The face of a small drone camera has a recess round the lens, to be filled by a dark trim plate that makes the lens look larger.
- Recess: 1.0 mm deep, 9.2 mm high and 17.2 mm wide at its corners, with the short sides bowed outward; corner radius 1.2 mm.
- Lens barrel: 6.6 mm across, in the centre, ending 0.1 mm below the housing's face. Its view is 110 degrees wide, leaves through an opening 3 mm across in the barrel's end, and must stay free.
- Behind the recess, with its middle 6.6 mm to the right of the lens as seen from the front, the housing has a window 2.6 mm long and 1.95 mm high. It starts 0.45 mm below the recess's lower edge.
- The front must show no marks of manufacture and throw little glare.
- 60,000 a year, glued in and handled only in assembly.

A plate 1 mm thick fills the recess flush, with 0.05 mm of play at its edge. The lens hole is 6.7 mm. The barrel ends only 0.1 mm below the face, so there the view has spread from 3 mm to just 3 + 2 x 0.1 x tan 55° = 3.3 mm, and the plate stays out of it. Above and below the lens just 1.2 mm of plate remains, which is still enough to mould.

Fine rings round the lens, 0.4 mm wide and 0.1 mm deep, draw the eye to the centre. Their floors are as flat as the face, so they do little against glare. They stop 0.6 mm inside the recess's outline and leave a plain rim.

The piece is dark ABS from a two-plate mould. With the front on show and just 0.05 mm of room for a stub at the edge, the gate goes behind: a pad of 1.7 x 1 mm stands 0.8 mm off the back at the lower edge. It reaches into the housing's window, where the cut stub is hidden and can't hold the plate off its seat.

A smooth front would miss two needs: it would throw glare, and the ABS, parted by the lens hole, closes again beyond it in a weld line that would show. So the mould's face for the front has a fine spark-eroded texture, VDI 27 (Ra 2.2 µm). It dulls the front, the rings' floors included, and, with the mould kept at about 70 °C, masks the line. The plate's edge has no draft and stays smooth, so that it leaves the mould unscuffed.

The part in build123d (millimetres):

```python
"""Camera bezel, lying with its front up: z = 0 is its back, which sits on the recess's floor, x = y = 0 is the lens's axis, and y points to the upper edge. The mould gives the front, but not the edge, a spark-eroded texture, VDI 27."""

import math
from build123d import *

ENGRAVED = 0.2
PANE, PANE_BOW, PANE_T, LENS_D, PANE_RINGS = (8.6, 4.6), 1.1, 1, 6.6, (4.3, 5.3, 6.3, 7.3, 8.3)
BEZEL_GATE_X, BEZEL_PAD = 6.6, (1.7, 1, 0.8)  # the pad behind the bezel's lower edge that it is gated through: long, wide, high


def belt(wheels, grow=0.0, z=0.0):
    """The outline round circles (x, y, r), anticlockwise; a negative r is a hollow. It is offset outward by grow."""
    ways = [math.atan2(b[1] - a[1], b[0] - a[0]) - math.acos((a[2] - b[2]) / math.dist(a[:2], b[:2])) for a, b in zip(wheels, wheels[1:] + wheels[:1])]
    bends = []
    for k, (x, y, r) in enumerate(wheels):
        start, end = ways[k - 1], ways[k]
        turn = (end - start) % math.tau if r >= 0 else -((start - end) % math.tau)
        spots = [(r + grow, start + turn * t) for t in (0, 0.5, 1)] if r else [(grow / math.cos(turn / 2), start + turn / 2)]
        bends.append([Vector(x + reach * math.cos(t), y + reach * math.sin(t), z) for reach, t in spots])
    edges = []
    for bend, onward in zip(bends, bends[1:] + bends[:1]):
        if len(bend) > 1:
            edges.append(Edge.make_three_point_arc(*bend))
        edges.append(Edge.make_line(bend[-1], onward[0]))
    return Wire(edges)


def corners(points):
    """The circles that round a polygon's corners (x, y, r)."""
    if sum(a[0] * b[1] - b[0] * a[1] for a, b in zip(points, points[1:] + points[:1])) < 0:
        points = points[::-1]
    wheels = []
    for before, (x, y, r), after in zip(points[-1:] + points, points, points[1:] + points[:1]):
        a, b = (Vector(p[0] - x, p[1] - y).normalized() for p in (before, after))
        centre = Vector(x, y) + (a + b) * (r / abs(a.cross(b).Z) if r else 0)
        wheels.append((centre.X, centre.Y, math.copysign(r, b.cross(a).Z)))
    return wheels


def camera_pane(grow):
    x, z = PANE[0] + grow, PANE[1] + grow
    return corners([(-x, -z, 1.2), (x, -z, 1.2), (x + PANE_BOW, 0, 8), (x, z, 1.2), (-x, z, 1.2), (-x - PANE_BOW, 0, 8)])


with BuildPart() as bezel:
    with BuildSketch():
        add(Face(belt(camera_pane(-0.05))))
        Circle(LENS_D / 2 + 0.05, mode=Mode.SUBTRACT)
    extrude(amount=PANE_T)
    # rings round the lens
    with BuildSketch(Plane.XY.offset(PANE_T)):
        for r in PANE_RINGS[::-1]:
            Circle(r + 0.2)
            Circle(r - 0.2, mode=Mode.SUBTRACT)
        add(Face(belt(camera_pane(-0.6))), mode=Mode.INTERSECT)
    extrude(amount=-ENGRAVED / 2, mode=Mode.SUBTRACT)
    # the gate pad
    with BuildSketch(), Locations((BEZEL_GATE_X, 0.05 - PANE[1])):
        Rectangle(*BEZEL_PAD[:2], align=(Align.CENTER, Align.MIN))
    extrude(amount=-BEZEL_PAD[2])

result = bezel.part
```
